Please design the finger lever that swings a plane's blade sideways to square its edge. It lies behind the blade and pivots on a 3 mm rivet; measure everything from that.

Towards the cutting edge, 8.5 mm from the rivet, it carries a disc on a 4 mm shank, which engages the blade's slot. The disc must move 2.25 mm each way, and the lever itself must stop there against the sides of a recess 16.5 mm wide. The recess is 3 mm deep below the blade's underside and runs from 17 mm on the disc's side to 8 mm on the other, where the casting ends. Beyond that the space behind the blade is open.

The blade's top end is 62 mm from the rivet, and a thumb or finger must find the lever there. The disc needs about 250 N to move under a tight clamp. Allow 60 N from the hand. Volume: 20,000 a year, for damp workshops.

With 250 N at 8.5 mm, the hand needs a long arm. I run the lever 65 mm past the rivet, just beyond the blade's top. At the middle of the thumb tab the arm is 56 mm, so the hand gives 250 × 8.5 / 56 = 38 N.

The lever is C45 strip, 1.5 mm thick, which leaves 1.5 mm below the blade in the 3 mm recess. If it is pushed forward it meets the blade before it yields. The disc's end is 12 mm wide and round, so it touches the recess's side after (16.5 − 12) / 2 = 2.25 mm, as asked. From the rivet it tapers to 7 mm.

At 60 N the section through the rivet hole sees about 95 MPa.

A bare strip edge is poor to push, so a tab 18 mm long is bent down away from the blade, with a 2.5 mm inside radius and round corners. A compound die pierces and blanks the lever, one bend follows, and it is tumbled and nickel plated.

The model, in FreeCAD:

```python
"""Lateral lever."""

import math

import FreeCAD as App
import Part
from FreeCAD import Vector

LEVER_T = 1.5
LEVER_ARM = 8.5
LEVER_L = 65
LEVER_W = 12
LEVER_NARROW = 7
EAR_L, EAR_H, EAR_R, BEND_R = 18, 9, 5, 2.5
RIVET_HOLE = 3.1
DISC_HOLE = 4.1


def both_sides(half):
    return half + [(-a, b) for a, b in reversed(half)]


def bend(r):
    """Quarter arc from the flat of the lever down into the ear."""
    d = r * math.sqrt(0.5)
    return Part.Arc(
        Vector(edge, LEVER_L, -BEND_R + r),
        Vector(edge + d, LEVER_L, -BEND_R + d),
        Vector(edge + r, LEVER_L, -BEND_R),
    ).toShape()


edge = LEVER_NARROW / 2

# thumb tab, bent down
tab = Part.makePolygon([
    Vector(edge + BEND_R, LEVER_L, -BEND_R),
    Vector(edge + BEND_R, LEVER_L, -EAR_H),
    Vector(edge + BEND_R + LEVER_T, LEVER_L, -EAR_H),
    Vector(edge + BEND_R + LEVER_T, LEVER_L, -BEND_R),
])
root = Part.makePolygon([
    Vector(edge, LEVER_L, LEVER_T),
    Vector(0, LEVER_L, LEVER_T),
    Vector(0, LEVER_L, 0),
    Vector(edge, LEVER_L, 0),
])
profile = Part.Wire(bend(BEND_R).Edges + tab.Edges + bend(BEND_R + LEVER_T).Edges + root.Edges)
ear = Part.Face(profile).extrude(Vector(0, -EAR_L, 0))
corners = [e for e in ear.Edges if e.BoundBox.ZMax < -EAR_H + 0.01 and e.BoundBox.YLength < 0.01]
ear = ear.makeFillet(EAR_R, corners)

outline = both_sides([(LEVER_W / 2, -LEVER_ARM), (LEVER_W / 2, 0), (edge, LEVER_L - EAR_L), (edge, LEVER_L)])
points = [Vector(x, y, 0) for x, y in outline]
lever = Part.Face(Part.makePolygon(points + points[:1])).extrude(Vector(0, 0, LEVER_T))
lever = lever.fuse(Part.makeCylinder(LEVER_W / 2, LEVER_T, Vector(0, -LEVER_ARM, 0)))
lever = lever.cut(Part.makeCylinder(DISC_HOLE / 2, LEVER_T + 2, Vector(0, -LEVER_ARM, -1)))
lever = lever.cut(Part.makeCylinder(RIVET_HOLE / 2, LEVER_T + 2, Vector(0, 0, -1)))
lever = lever.fuse(ear).removeSplitter()

result = lever
Part.show(result)
```
